The robot shows two red lights at each end, each through a window in its 2.5 mm plastic shell. This part fills the right-hand window, keeps drips out and carries the lamp's circuit board. 200 a year.

Positions are to the right of the centre plane and below the bumper's middle. The window's corners are (77, 71), (78, 114), (99, 114) and (111, 58), rounded to 5 mm. The shell leans back 3 degrees toward the bottom and curves away at 24 mm radius from about 109 mm outward. From about 76 mm down it also curves back under at that radius, and from 95 mm it runs back at 35 degrees to the level; at 114 mm it is 42 mm behind its front at bumper height. Beside this slope the underside rises outward at 48 degrees from (97, 130), blended at the same radius.

The board, 50 × 22 mm, stands upright across the robot, centred at (92, 76), 27 mm behind the shell's front at bumper height. Its two holes are 40 mm apart, on a level. The shell has one 3.4 mm hole at about (115, 62). Formed shells vary by a few tenths.

Clear red, hollow and with posts for a board: that is a moulding in tinted polycarbonate, and the part is small enough for a simple tool even at this volume.

The front is a cap with 2 mm walls. It fills the window with a gap of 0.3 mm at the bottom and 0.7 mm at the top, as its sides taper toward the front, and stands 1.2 mm proud. Behind the shell a 2 mm rim reaches 6 mm past the window, seen from the front, and follows the inner skin 0.1 mm off it, which gives the adhesive a wide, closed seat. Below the window it reaches only 4.7 mm, but that is 8 mm along the sloping skin. A boss on the rim takes one tapping screw through the shell's hole.

The board's holes fall just outside the window, so its two posts grow from the rim and don't stand in the light. They are 5.5 mm at the tip, with 2.4 mm pilot holes 9 mm deep. Walls and posts have 0.6 degrees of draft along one direction, so the tool opens straight. Only the boss's pilot hole slants to it, and needs a drill or a core of its own.

The model, in build123d:

```python
"""Right lens, in its place on the robot: x to the right of the centre plane, z up from the bumper's middle, so that the window lies at negative z, and y backward from the robot's middle, with the shell's front at y = -230."""

import functools
import math
from build123d import *

HALF_W, BELLY = 150, -130
HALF_L = 230
SHELL_WALL, SHELL_R, DRAFT = 2.5, 24, 3
FACE_HALF, CHEEK_RUN = 131, 95
CHIN_Z, CHIN_SLOPE, BELLY_HALF, BILGE_SLOPE = -88, 35, 97, 48
SHELL_GAP = 0.1
LAMP_OUTLINE, LAMP_R = ((77, -71), (78, -114), (99, -114), (111, -58)), 5
LENS_PROUD, LENS_GAP = 1.2, 0.2
LENS_WALL, LENS_RIM, LENS_REACH, LENS_DRAFT = 2, 6, 53, 0.6
LENS_SCREW_Z, LENS_SCREW_TURN, LENS_BOSS = -61, 15, (6.5, 4)  # one screw beside each lamp, on the corner's blend
LAMP_AT = (92, -203, -76)
LAMP_POSTS = 40
LAMP_POST_D = 5.5
LAMP_PILOT = (2.4, 9)
SWITCH_X = 52
DECK_TOP = 20
MIN = (Align.CENTER, Align.CENTER, Align.MIN)
CUT = Mode.SUBTRACT


def sin(degrees):
    return math.sin(math.radians(degrees))


def cos(degrees):
    return math.cos(math.radians(degrees))


def tan(degrees):
    return math.tan(math.radians(degrees))


def frame(origin, z_dir, x_dir=None):
    return Plane(origin, x_dir=x_dir, z_dir=z_dir).location


def up(x, y, z):
    return Pos(x, y, z)


def down(x, y, z):
    return Pos(x, y, z) * Rot(180, 0, 0)


def on_blend(one, other, z, turn):
    """A place on the shell's blend between two facets, turned so far from the first."""
    first, second = Plane(one), Plane(other)
    centre = first.offset(-SHELL_R).intersect(second.offset(-SHELL_R)).intersect(Plane.XY.offset(z))
    normal = first.z_dir.rotate(Axis((0, 0, 0), first.z_dir.cross(second.z_dir)), turn)
    return frame(centre + normal * SHELL_R, normal)


PAIR = [Rot(0, 0, 0), Rot(0, 0, 180)]  # right and left, or front and rear
FACE = frame((0, -HALF_L, 0), (0, -cos(DRAFT), -sin(DRAFT)), (1, 0, 0))
CHIN = frame((SWITCH_X, -HALF_L - CHIN_Z * tan(DRAFT) + (CHIN_Z - BELLY) / tan(CHIN_SLOPE) / 2, (CHIN_Z + BELLY) / 2), (0, -sin(CHIN_SLOPE), -cos(CHIN_SLOPE)), (1, 0, 0))
BILGE = frame((BELLY_HALF, 0, BELLY), (sin(BILGE_SLOPE), 0, -cos(BILGE_SLOPE)), (0, 1, 0))
FLANK = frame((HALF_W, 0, 0), (cos(DRAFT), 0, -sin(DRAFT)), (0, 1, 0))
CHEEK_TURN = math.degrees(math.atan2(HALF_W - FACE_HALF, CHEEK_RUN))
CHEEK = frame((FACE_HALF, -HALF_L, 0), (cos(CHEEK_TURN), -sin(CHEEK_TURN), -tan(DRAFT)))
LAMPS = [end * frame((side * LAMP_AT[0], LAMP_AT[1], LAMP_AT[2]), (0, -1, 0), (1, 0, 0)) for side in (1, -1) for end in PAIR]
LENS_SCREW = on_blend(FACE, CHEEK, LENS_SCREW_Z, LENS_SCREW_TURN)


def blended(facets, radius, inset):
    """The body behind its facets (point, outward normal), alike at both ends, with every edge blended; inset moves the skin inward."""
    with BuildPart() as body:
        Box(1000, 1000, 1000)
        for (x, y, z), (a, b, c) in facets:
            for end in (1, -1) if abs(b) > 1e-9 else (1,):
                split(bisect_by=Plane((x, end * y, z), z_dir=(a, end * b, c)).offset(-radius), keep=Keep.BOTTOM)
        offset(amount=radius - inset, kind=Kind.ARC)
    return body.part


def facet(place):
    return tuple(Plane(place).origin), tuple(Plane(place).z_dir)


@functools.cache
def hull(inset=0.0):
    """The lower body's skin, running on above the deck."""
    sides = [facet(FLANK), facet(BILGE), facet(CHEEK)]
    both = [((way * x, y, z), (way * a, b, c)) for (x, y, z), (a, b, c) in sides for way in (1, -1)]
    return blended([*both, facet(FACE), facet(CHIN), facet(down(0, 0, BELLY)), facet(up(0, 0, DECK_TOP + 3 * SHELL_R))], SHELL_R, inset)


def lamp_outline(grow=0.0):
    with BuildSketch() as lamp:
        Polygon(*LAMP_OUTLINE, align=None)
        fillet(lamp.vertices(), LAMP_R)
        if grow:
            offset(amount=grow)
    return lamp.sketch


def lamp_prism(grow, start, end):
    """The lamp's outline from one y to another, drafted toward the second."""
    return extrude(Plane.XZ.offset(-start) * lamp_outline(grow), amount=abs(end - start), dir=(0, math.copysign(1, end - start), 0), taper=LENS_DRAFT, mode=Mode.PRIVATE)


@functools.cache
def lens_moulding():
    """A hollow cap that fills the lamp window; its rim is bonded and screwed inside the shell and carries the lamp board on two posts."""
    seat, back = SHELL_WALL + SHELL_GAP, LENS_REACH - HALF_L
    boss = (LENS_SCREW * Pos(0, 0, -LENS_BOSS[0])).position
    with BuildPart() as rim:
        add(lamp_prism(LENS_RIM, -HALF_L, back))
        add(hull(seat + LENS_WALL), mode=CUT)
        with Locations(LAMPS[0]), GridLocations(LAMP_POSTS, 0, 2, 1):
            Cone(LAMP_POST_D / 2, LAMP_POST_D / 2 + 30 * tan(LENS_DRAFT), 30, align=MIN)
        with Locations(frame(boss + Vector(0, LENS_BOSS[1], 0), (0, -1, 0))):
            Cone(LAMP_POST_D / 2 + 0.5, LAMP_POST_D / 2 + 0.5 + 30 * tan(LENS_DRAFT), 30, align=MIN)
        add(hull(seat), mode=Mode.INTERSECT)
    with BuildPart() as hollow:
        add(lamp_prism(-LENS_GAP - LENS_WALL, back, -HALF_L))
        add(hull(LENS_WALL - LENS_PROUD), mode=Mode.INTERSECT)
    with BuildPart() as lens:
        add(lamp_prism(-LENS_GAP, back, -HALF_L))
        add(hull(-LENS_PROUD), mode=Mode.INTERSECT)
        add(hull(seat + LENS_WALL / 2), mode=CUT)
        add(rim.part)
        add(hollow.part, mode=CUT)
        with Locations(LAMPS[0]), GridLocations(LAMP_POSTS, 0, 2, 1):
            Cone(LAMP_PILOT[0] / 2, LAMP_PILOT[0] / 2 - LAMP_PILOT[1] * tan(LENS_DRAFT), LAMP_PILOT[1], align=MIN, mode=CUT)
    return lens.part


with BuildPart() as lens:
    add(lens_moulding())
    with Locations(LENS_SCREW):
        Hole(LAMP_PILOT[0] / 2, 2 * LENS_BOSS[0])

result = lens.part
```
